This part collects the air from the fan of a robot vacuum cleaner, about 1.6 litres a second, leads it to the rear and holds the fan's motor upright. From the fan's axis and the top of the three chassis posts at (-35, 2), (42, -6) and (-26, -25), which take screws of 2.3 mm, the motor comes from below, 20.1 mm across with flats at 15.1 that face -y and +y, and its front face stands at z 7 with a boss of 6.1 mm, while a seat in the chassis bears its rear end, 25 mm lower, with 0.2 mm of end play; the impeller, 45 mm across, turns anticlockwise seen from above between z 2 and 8.4 and is hollow round the motor, 24.2 mm wide inside up to z 9.2. A flat cover closes it at z 9.1; its lip reaches 1.2 mm down inside the spiral's wall, and the impeller's dome rises through its 33 mm inlet. The air must leave towards +y between x 10 and 46, a battery bay lies directly below the rear, from y 9.4 to 31.6, and 100,000 are made a year.

Height is short, so floor, spiral, duct and motor mount share one ABS moulding only 9.1 mm high.

The spiral starts 24 mm from the axis, 1.5 mm off the impeller, and widens by 11 mm in the direction of rotation. It ends in a duct to the rear, 36 mm wide and about 7.9 high. There 1.6 litres a second move at roughly 5.6 m/s.

The motor stands in a cup that rises from the floor into the hollow impeller. The cup fits the can and its flats with 0.15 mm all round at its mouth, and closer further up, so the flats take the motor's torque, and a hole in its end centres the front boss. Outside it measures 22.5 mm, which leaves about 0.85 mm to the turning dome.

The floor is 1.2 mm thick and lies 0.8 mm under the impeller. Three lugs reach the chassis posts, and three bosses outside the spiral take the cover's screws, clear of the air. One half of the mould rises into the cup, so no slide is needed.

CAD program (CadQuery, mm):

```python
"""Fan housing, about the fan's axis. Heights are from the floor on which the robot stands: the top of the chassis posts is at z 28."""

import math
import cadquery as cq

THIN = 1.2  # inner housings
DRAFT = 0.6
SLIP = 0.15  # clearance of mouldings that are pushed together
LEAD_IN = 0.3
PILOT = 1.85
BOSS = 4.8
SCREW_HOLE = 2.6
MOTOR_D = 20.1
MOTOR_FLATS = 15.1
MOTOR_BOSS = 6.1
BAY_TOP = 37.1
CELL_BAY_TOP = 28
FAN_Z, FAN_TOP = CELL_BAY_TOP, BAY_TOP
SCROLL_R, SCROLL_GROWTH, TONGUE_ANGLE = 24, 11, 60
DUCT_END = [(10, 40), (46, 32.5)]
FAN_MOUNTS = [(-35, 2), (42, -6), (-26, -25)]
FAN_SCREWS = [(-32, -15), (33, -22), (-12, 28.5)]
FAN_MOTOR_Z = 35


def polar(radius, angle):
    return radius * math.cos(math.radians(angle)), radius * math.sin(math.radians(angle))


def taper(height):
    """How far a drafted wall of that height leans."""
    return height * math.tan(math.radians(DRAFT))


def level(z):
    return cq.Workplane("XY", origin=(0, 0, z))


def bar(w, start, end, z0, z1, draft=DRAFT):
    """A strip with round ends about two points."""
    dx, dy = end[0] - start[0], end[1] - start[1]
    return (
        level(z0)
        .pushPoints([((start[0] + end[0]) / 2, (start[1] + end[1]) / 2)])
        .slot2D(math.hypot(dx, dy) + w, w, math.degrees(math.atan2(dy, dx)))
        .extrude(z1 - z0, taper=draft)
    )


def scroll(grow, past, z):
    """The spiral and its duct to the rear; grow widens it by a wall, past opens the duct's end."""

    def spiral(angle):
        return polar(SCROLL_R + grow + SCROLL_GROWTH * (angle - TONGUE_ANGLE) / (360 - TONGUE_ANGLE), angle)

    tongue = math.degrees(math.acos((DUCT_END[0][0] - grow) / (SCROLL_R + grow)))
    (x0, y0), (x1, y1) = DUCT_END
    left, right = (x0 - grow, y0 + past), (x1 + grow + past * (x1 - SCROLL_R - SCROLL_GROWTH) / y1, y1 + past)
    return (
        level(z)
        .spline([spiral(tongue + k * (360 - tongue) / 12) for k in range(13)])
        .lineTo(*right)
        .lineTo(*left)
        .close()
        .val()
    )


def scroll_wall(grow, past, z0, z1):
    lean = 2 * taper(abs(z1 - z0))
    wires = [scroll(grow, past, z0), scroll(grow - lean, past - lean, z1)]
    return cq.Workplane(obj=cq.Solid.makeLoft(wires, True))


def inward(spot, radius):
    return polar(radius, math.degrees(math.atan2(spot[1], spot[0])))


def cup(grow, z0, z1):
    """The motor can's section with its two flats, widened by grow."""
    flats = level(z0).rect(2 * MOTOR_D, MOTOR_FLATS + 2 * grow).extrude(z1 - z0, taper=DRAFT)
    return level(z0).circle(MOTOR_D / 2 + grow).extrude(z1 - z0, taper=DRAFT).intersect(flats)


floor, front = FAN_Z + THIN, FAN_MOTOR_Z + 1

housing = scroll_wall(THIN + 0.15, 0, FAN_Z, FAN_TOP)
for spot in FAN_MOUNTS:
    housing = housing.union(bar(BOSS + 1.6, spot, inward(spot, SCROLL_R), FAN_Z, floor, draft=0))
for spot in FAN_SCREWS:
    housing = housing.union(bar(THIN + 0.2, spot, inward(spot, SCROLL_R), FAN_Z, FAN_TOP - 1))
housing = housing.union(
    level(FAN_Z).pushPoints(FAN_SCREWS).circle((BOSS + 0.2) / 2).extrude(FAN_TOP - FAN_Z, taper=DRAFT)
)
housing = housing.cut(scroll_wall(0.05, 1, FAN_TOP, floor))

housing = housing.union(cup(THIN, floor, front))  # holds the motor by its flats and its front boss
housing = housing.cut(cup(SLIP, FAN_Z, FAN_MOTOR_Z))
housing = housing.cut(level(FAN_MOTOR_Z).circle((MOTOR_BOSS + 0.1) / 2).extrude(front - FAN_MOTOR_Z))
housing = housing.cut(level(FAN_Z).pushPoints(FAN_MOUNTS).circle(SCREW_HOLE / 2).extrude(THIN))

# Drafted holes for tapping screws, with a lead-in at their mouths
pilot = (
    cq.Workplane("XZ")
    .moveTo(0, FAN_TOP)
    .lineTo(PILOT / 2 + LEAD_IN, FAN_TOP)
    .lineTo(PILOT / 2, FAN_TOP - LEAD_IN)
    .lineTo(PILOT / 2 - taper(FAN_TOP - floor), floor)
    .lineTo(0, floor)
    .close()
    .revolve(360, (0, 0), (0, 1))
)
for x, y in FAN_SCREWS:
    housing = housing.cut(pilot.translate((x, y, 0)))

result = housing
```
